- Gear segment that rolls a camera mount. It is clamped against the inner face of an arched plate. Datum: the roll axis; angles from the right, top at 90°.
- Meshes with two fixed acetal pinions, module 1, 26 teeth, on 143 mm centres: the drive at 90° and a position sensor at 75°.
- Ratio 10:1. Travel ±30°, with stops at ±32°.
- Fixing: four M3 screws at radius 125.5 mm, at 30°, 70°, 130° and 170°. Spacers behind it are cut to suit, so that its thickness helps set the gap between two plates, where rollers have 0.15 mm of play.
- Roller flanges pass the toothed edge: they reach in to radius 130.7 mm and lie within 0.95 mm of the plate.
- Torque: 3 N m lasting, 8 N m peak.
- Runs dry outdoors, -15 to 40 °C. 10 a year.

Ten to one on 26 teeth means a 260-tooth wheel of 130 mm pitch radius, but only part of it is ever used. The two pinions sweep 43° to 122°. I hob 63 teeth, from about 40° to 126°, which leaves a few degrees at each end.

Phenolic laminate is light and runs dry against acetal. The blank is faced to 4.5 mm, because raw sheet varies too much for the rollers' play, and then routed. The plain ring, radius 114 to 128.5 mm, runs on from 26° to 174°, so that all four screws clamp the same thickness.

The roller flanges would strike the teeth. From radius 129.8 mm outward I take 1.3 mm off the plate side, which clears them by 0.35 mm. That leaves 3.2 mm of tooth in mesh. At peak, 8/0.13 = 62 N gives about 41 MPa at the root, which the laminate bears.

The part in CadQuery (millimetres):

```python
"""Roll sector."""

import math
import cadquery as cq

M3_CLOSE = 3.1
OUTER_NODE_R = 125.5
OUTER_SPACERS = [30, 70, 130, 170]
MODULE, SECTOR_TEETH, PINION_TEETH, BACKLASH = 1, 260, 26, 0.1
SECTOR_T, SECTOR_R, SECTOR_SPAN, SECTOR_TOOTHED = 4.5, (114, 128.5), (26, 174), (29, 91)  # faced to its thickness
SECTOR_RELIEF = (129.8, 1.3)  # from this radius out, and so deep, the teeth make way for the rollers' flanges
ROLL_CENTRES = MODULE * (SECTOR_TEETH + PINION_TEETH) / 2


def sin(angle):
    return math.sin(math.radians(angle))


def cos(angle):
    return math.cos(math.radians(angle))


def polar(radius, angle):
    return radius * cos(angle), radius * sin(angle)


OUTER_SPACER_AT = [polar(OUTER_NODE_R, a) for a in OUTER_SPACERS]


def arc(profile, radius, start, end):
    """Carry the profile on around the origin, between two angles."""
    return profile.threePointArc(polar(radius, (start + end) / 2), polar(radius, end))


PITCH_R = MODULE * SECTOR_TEETH / 2
BASE_R, ROOT_R, TIP_R = PITCH_R * cos(20), PITCH_R - 1.25 * MODULE, PITCH_R + MODULE


def involute(radius):
    angle = math.acos(min(BASE_R / radius, 1))
    return math.tan(angle) - angle


def flank(radius):
    """Half the angle that a tooth fills at a radius, 20 degrees pressure angle."""
    return math.degrees((math.pi * MODULE / 2 - BACKLASH) / (2 * PITCH_R) + involute(PITCH_R) - involute(radius))


SECTOR_PITCH = 360 / SECTOR_TEETH

first, last = SECTOR_TOOTHED
inner, outer = SECTOR_R
start, end = SECTOR_SPAN
toothed_start, toothed_end = (first - 0.5) * SECTOR_PITCH, (last + 0.5) * SECTOR_PITCH

profile = cq.Workplane("XY").moveTo(*polar(inner, start)).lineTo(*polar(outer, start))
profile = arc(profile, outer, start, toothed_start).lineTo(*polar(ROOT_R, toothed_start))

angle = toothed_start
for tooth in range(first, last + 1):
    centre = tooth * SECTOR_PITCH
    profile = arc(profile, ROOT_R, angle, centre - flank(ROOT_R))
    profile = (
        profile
        .threePointArc(polar(PITCH_R, centre - flank(PITCH_R)), polar(TIP_R, centre - flank(TIP_R)))
        .threePointArc(polar(TIP_R, centre), polar(TIP_R, centre + flank(TIP_R)))
        .threePointArc(polar(PITCH_R, centre + flank(PITCH_R)), polar(ROOT_R, centre + flank(ROOT_R)))
    )
    angle = centre + flank(ROOT_R)

profile = arc(profile, ROOT_R, angle, toothed_end).lineTo(*polar(outer, toothed_end))
profile = arc(profile, outer, toothed_end, end).lineTo(*polar(inner, end))
profile = arc(profile, inner, end, start).close()

relief = cq.Workplane("XY").circle(ROLL_CENTRES).circle(SECTOR_RELIEF[0]).extrude(SECTOR_RELIEF[1])
spacer_holes = cq.Workplane("XY").pushPoints(OUTER_SPACER_AT).circle(M3_CLOSE / 2).extrude(SECTOR_T)

result = profile.extrude(SECTOR_T).cut(relief).cut(spacer_holes)
```
